- Job: skeleton of an instrument's tipping lid; 1,000 a year.
- Datum: middle of the hinge axis, lid shut; y rearward, z up.
- Hinge: bushes snap into 13 mm holes in 1.5 mm walls, outer faces x ±110.
- Gas springs: M5 pins in the same walls at y −40, z 11. Each pushes up 70 N, or pulls down 175 N if the open lid is forced.
- Latch plate: on a front face at y −223, M3 at x ±61, z 12; held down with 50 N.
- Optics: 70 mm square, on a floor with its top at z 2.5, centred at y −125; M3 at (±20, ±32) from there. Light field 34.5 x 25.5.
- Hot plate below: four 4 mm posts at (±24, ±19), pushing up 58 N.
- Shroud round the hot plate: hangs under the floor on the optics' screws, with 3 mm pegs at (0, ±32) from the same centre.
- Hood: two ribs at z 26.5, x ±131 to ±148, y −205 to −110; M3 at x ±137, y −193 and −140.
- Camera, filter drive and a circuit board also stand on the floor.
- Wiring: M4 earth stud in the left wall at y −19, z 14; the hot plate's leads pass a grommet in a 9 mm hole in the floor at x 47, y −125.

Optics, hot plate, latch and hinge must keep their places to each other, so one stiff piece holds them all. Folded 1.5 mm steel gives that without a mould and suits the bushes.

- **Section:** a floor 220 mm wide, with sides turned up and lips turned out to x ±148. The lips carry the hood's ribs and stiffen the frame; the front edge turns up for the latch plate.
- **Arms:** the sides run on past the floor to the hinge, so bushes and spring pins sit in the same walls. The narrowest place is 19.5 mm high, 14 mm ahead of the hinge. With the lid forced it sees at most 175 x 14 / (1.5 x 19.5² / 6) = 26 MPa.
- **Window:** 40 x 29 mm, clear of the light field, yet smaller than the optics that stand over it.

The outline is laser-cut. Hinge holes are reamed after bending, as they set the lid's position. Black paint keeps stray light down; holes and earth point are masked.

CAD program (CadQuery, mm):

```python
"""Lid frame. The origin lies 85 mm ahead of the hinge axis and 175 mm below it."""

import cadquery as cq

STEP_FRONT = -124
SHEET = 1.5
NOSE = -138  # outer face of the front wall
PIN_Z = 42
HOOK_X = 61
PIVOT_Y = 85
PIVOT_Z = 175
ARM = 110
LID_PAN = 176
LIP_Z = 201.5
RIB_X = 148
LID_FLOOR = LID_PAN + SHEET
CLINCH_D = 4.2
BUSH_HOLE = 13
STRUT_Y = 45
STRUT_L = 144
STRUT_Z = PIN_Z + STRUT_L
BLOCK_Y = -40
PLATEN_L = 56
PLATEN_W = 46
PLATEN_R = 4
PEG_HOLE = 3.1
BODY = 35
BODY_WALL = 6
FILTER_PITCH = 20
CARRIER_Y = BODY + 8
CARRIER_T = 10
STEM = 12
STEPPER_X = 58
CAMERA_Y = 83
SHIFT = 2 * FILTER_PITCH
OPTICS_BOARD = [(x, y) for x in (-79, 79) for y in (-18, 18)] + [(0, -18)]
LEAD_HOLE = 47
GROMMET_D = 9

bend, rear, lip_end = 2 * SHEET, PIVOT_Y - 15, 0
peg_y = BODY - BODY_WALL / 2
drive_y = CARRIER_Y + CARRIER_T / 2

# Right half of the pan, with its side wall and lip
half = (
    cq.Workplane("XZ", origin=(0, rear, 0))
    .moveTo(0, LID_PAN)
    .lineTo(ARM - bend, LID_PAN)
    .tangentArcPoint((ARM, LID_PAN + bend), relative=False)
    .lineTo(ARM, LIP_Z - bend)
    .tangentArcPoint((ARM + SHEET, LIP_Z - SHEET), relative=False)
    .lineTo(RIB_X, LIP_Z - SHEET)
    .lineTo(RIB_X, LIP_Z)
    .lineTo(ARM + SHEET, LIP_Z)
    .tangentArcPoint((ARM - SHEET, LIP_Z - bend), relative=False)
    .lineTo(ARM - SHEET, LID_PAN + bend)
    .tangentArcPoint((ARM - bend, LID_FLOOR), relative=False)
    .lineTo(0, LID_FLOOR)
    .close()
    .extrude(rear - STEP_FRONT)
)
half = half.cut(
    cq.Workplane("XY")
    .box(RIB_X, rear - lip_end, bend, centered=False)
    .translate((0, lip_end, LIP_Z - bend))
)

# Pivot arm
arm_top = LIP_Z - bend
arm_root = (
    cq.Workplane("XY")
    .box(SHEET, PIVOT_Y - rear, arm_top - LID_PAN - bend, centered=False)
    .translate((ARM - SHEET, rear, LID_PAN + bend))
)
arm_end = (
    cq.Workplane("XY")
    .box(SHEET, PIVOT_Y + 13 - (rear + 2), arm_top - (PIVOT_Z - 13), centered=False)
    .edges("|X")
    .fillet(8)
    .translate((ARM - SHEET, rear + 2, PIVOT_Z - 13))
)
half = half.union(arm_root.union(arm_end))

# Front wall
front = (
    cq.Workplane("YZ")
    .moveTo(NOSE, 195)
    .lineTo(NOSE, LID_PAN + bend)
    .tangentArcPoint((NOSE + bend, LID_PAN), relative=False)
    .lineTo(STEP_FRONT + 1, LID_PAN)
    .lineTo(STEP_FRONT + 1, LID_FLOOR)
    .lineTo(NOSE + bend, LID_FLOOR)
    .tangentArcPoint((NOSE + SHEET, LID_PAN + bend), relative=False)
    .lineTo(NOSE + SHEET, 195)
    .close()
    .extrude(ARM - bend, both=True)
)
frame = half.mirror("YZ", union=True).union(front)

# Floor openings, seen from the middle of the optics
optics = cq.Workplane("XY", origin=(0, BLOCK_Y, LID_FLOOR))
frame = (
    frame.copyWorkplane(optics)
    .placeSketch(cq.Sketch().rect(40, 29).vertices().fillet(3))
    .cutBlind(-SHEET)
    .copyWorkplane(optics)
    .center(0, -peg_y)
    .slot2D(1 + PEG_HOLE, PEG_HOLE, 90)  # the front peg only keeps the shroud from turning
    .cutBlind(-SHEET)
    .copyWorkplane(optics)
    .pushPoints([(0, peg_y)])
    .hole(PEG_HOLE)
    .copyWorkplane(optics)
    .pushPoints([(LEAD_HOLE, 0)])
    .hole(GROMMET_D)
    .copyWorkplane(optics)
    .rarray(PLATEN_L - 2 * PLATEN_R, PLATEN_W - 2 * PLATEN_R, 2, 2)
    .hole(4.2)
    .copyWorkplane(optics)
    .rarray(40, 2 * peg_y, 2, 2)  # shroud screws
    .hole(3.4)
    .copyWorkplane(optics)
    .pushPoints(
        [(STEPPER_X + 11, drive_y + y) for y in (-16, 16)]  # drive screws
        + [(x, CAMERA_Y + 14) for x in (29, -29)]  # stand screws
        + [(2 - SHIFT - STEM, drive_y)]  # home screw
    )
    .hole(CLINCH_D)
    .copyWorkplane(cq.Workplane("XY", origin=(0, -106, LID_FLOOR)))
    .pushPoints(OPTICS_BOARD)
    .hole(CLINCH_D)
)

# Holes in the side walls, the lips and the front wall
side = cq.Workplane("YZ", origin=(ARM, 0, 0))
frame = (
    frame.copyWorkplane(side)
    .pushPoints([(PIVOT_Y, PIVOT_Z)])
    .hole(BUSH_HOLE)
    .copyWorkplane(side)
    .pushPoints([(STRUT_Y, STRUT_Z)])
    .hole(5.1)
    .copyWorkplane(cq.Workplane("YZ"))
    .pushPoints([(66, 189)])  # earth, on the left only
    .hole(4)
    .copyWorkplane(cq.Workplane("XY", origin=(0, 0, LIP_Z)))
    .pushPoints([(x, y) for x in (137, -137) for y in (-108, -55)])  # hood screws
    .hole(3.4)
    .copyWorkplane(cq.Workplane("XZ", origin=(0, NOSE, 0)))
    .pushPoints([(HOOK_X, 187), (-HOOK_X, 187)])  # striker screws
    .hole(CLINCH_D)
)

result = frame
```
